Background: a captive screw sets a valve spring's load by moving a nut that cannot rotate.

- Screw: M6×1, fixed along its axis.
- Housing: 15.5 mm bore up to z 34.6, then an internal hexagon, 12.9 mm across flats, to z 40. z runs outward from the cartridge's shoulder.
- Spring: 15 mm outside, 9 mm inside, up to 420 N while the valve is being set, 610 N at full stroke. Its outer end sits at z 31.8 and must be able to move 1 mm inward and 2.75 mm outward. At the outer end of travel it has 0.95 mm of slack and must stay centred.
- Travel ends against a cross pin, whose near side is at z 28.8, and a 12 mm collar at z 40.55. The pin bears 5.6 kN, which takes some 5 Nm on the screw.
- Assembly is from the inner end, blind. Runs in oil; 4,000 a year.

Hexagon bar already has the shape that stops rotation, so I turn, tap and part the nut from 12.7 mm bar, 0.2 mm under the housing's hexagon. Its corners measure 14.7 mm and clear the bore, and the outer end is chamfered to find the hexagon blind.

The hexagon is 6 mm long. At the highest setting only its last 2.2 mm is inside the housing's hexagon, chamfer included. The friction torque of an M6 thread at 420 N is small, but against the pin the hexagon takes the whole torque on the screw. 5 Nm, shared by six corners that bear 3.5 mm from the middle of their flats, puts 240 N on each. Over the 1.9 mm without chamfer, and bedded in to a width of 0.2 mm, that is 630 MPa, which 42CrMo4 at about 30 HRC bears.

An 8.6 mm spigot, 2 mm long, enters the spring. That is twice the slack, so the spring stays centred when unloaded. The spigot's end also meets the cross pin and sets the inner limit. The thread runs through all 8 mm, and 42CrMo4 resists wear from repeated setting.

CAD program (OpenSCAD, mm):

```openscad
// Adjusting nut. z 0 is its face on the spring, at z 31.8 from the cartridge's shoulder; z runs outward.

$fn = 96;

eps = 0.01;

LEAD_D = 6;
NUT_AF = 12.7;
NUT_CORNERS = 14.7;
NUT_T = 6;
SPIGOT_D = 8.6;  // enters the spring, 9 mm inside
SPIGOT_L = 2;
NUT = [
    [SPIGOT_D, -SPIGOT_L],
    [SPIGOT_D, 0],
    [NUT_CORNERS, 0],
    [NUT_CORNERS, NUT_T - 0.3],
    [NUT_AF + 0.2, NUT_T]
];

// Half section between a turned outline and the axis.
module section(outline) {
    polygon(concat(
        [[0, outline[0][1]]],
        [for (p = outline) [p[0] / 2, p[1]]],
        [[0, outline[len(outline) - 1][1]]]
    ));
}

difference() {
    intersection() {
        rotate_extrude() section(NUT);
        linear_extrude(height = 2 * (NUT_T + eps), center = true)
            circle(r = NUT_AF / 2 / cos(30), $fn = 6);
    }
    translate([0, 0, -SPIGOT_L - eps])
        cylinder(d = LEAD_D, h = SPIGOT_L + NUT_T + 2 * eps);
}
```
